Two wire ropes double the stroke of a telescopic column on a blasting robot, and each runs over a sheave held between a pair of these lugs, 80 lugs a year. From the steel head plate they stand on, the sheave's M12 axle is 90 mm up; the sheave is 128 mm over its rim and 24 mm wide at the hub, both legs of its 6 mm rope run down, and a column wall passes 3 mm outside the rim. Up to 28 mm above the head a guide ring comes within 27 mm of the axle's centreline on the outer side, and at the top of the stroke a plate comes to 200 mm above the head before its buffers squeeze; if one rope parts, the other loads its sheave with 8.8 kN downward, and a slack rope must not leave its groove.

Both rope legs pull down, so each lug is a short strut with 4.4 kN on it. I laser-cut it from 10 mm S355 and weld it to the head. The axle presses on its hole with 4,400 / (12 × 10) = 37 MPa, and the 48 mm wide foot sees 9 MPa.

The outer edge stays 24 mm from the axle's centreline, which clears the guide ring by 3 mm. The inner edge leans out to 52 mm higher up, to carry a rope keeper.

Keepers are 6 mm pins through both lugs, in holes reamed in line after welding. One sits over the top of the sheave and one at its inner shoulder, each about 1 mm off the rim, so a 6 mm rope cannot pass. The outer side needs none, because the column wall does that work.

The lug ends 165 mm above the head, which leaves 35 mm for the buffers to squeeze.

The model, in CadQuery:

```python
"""Sheave lug. x points outward, where the rope runs down between two walls and needs no keeper."""

import cadquery as cq

CLEAR = {3: 3.4, 4: 4.5, 5: 5.5, 6: 6.6, 8: 9, 10: 11, 12: 13.5}
SHEAVE_UP = 90
KEEPERS = [(-44, SHEAVE_UP + 52), (15, SHEAVE_UP + 66.5)]  # pins 1 mm off each sheave's rim
SIDE_T = 10
PIN_D = 6


def plain_plate(corners, thickness, *drilled):
    """A flat plate with through holes, given as (points, diameter).

    A corner with a third number is rounded to that radius.
    """
    plate = cq.Workplane("XY").polyline([c[:2] for c in corners]).close().extrude(thickness)
    for x, y, radius in [c for c in corners if len(c) > 2]:
        plate = plate.edges(cq.selectors.NearestToPointSelector((x, y, thickness / 2))).fillet(radius)
    for points, diameter in drilled:
        plate = plate.faces(">Z").workplane(origin=(0, 0, 0)).pushPoints(points).hole(diameter)
    return plate


edge = [
    (24, 0),
    (24, SHEAVE_UP + 75, 8),
    (-10, SHEAVE_UP + 75, 20),
    (-52, SHEAVE_UP + 58, 6),
    (-52, SHEAVE_UP + 35, 10),
    (-24, 40),
    (-24, 0),
]

result = plain_plate(edge, SIDE_T, ([(0, SHEAVE_UP)], CLEAR[12]), (KEEPERS, PIN_D))
```
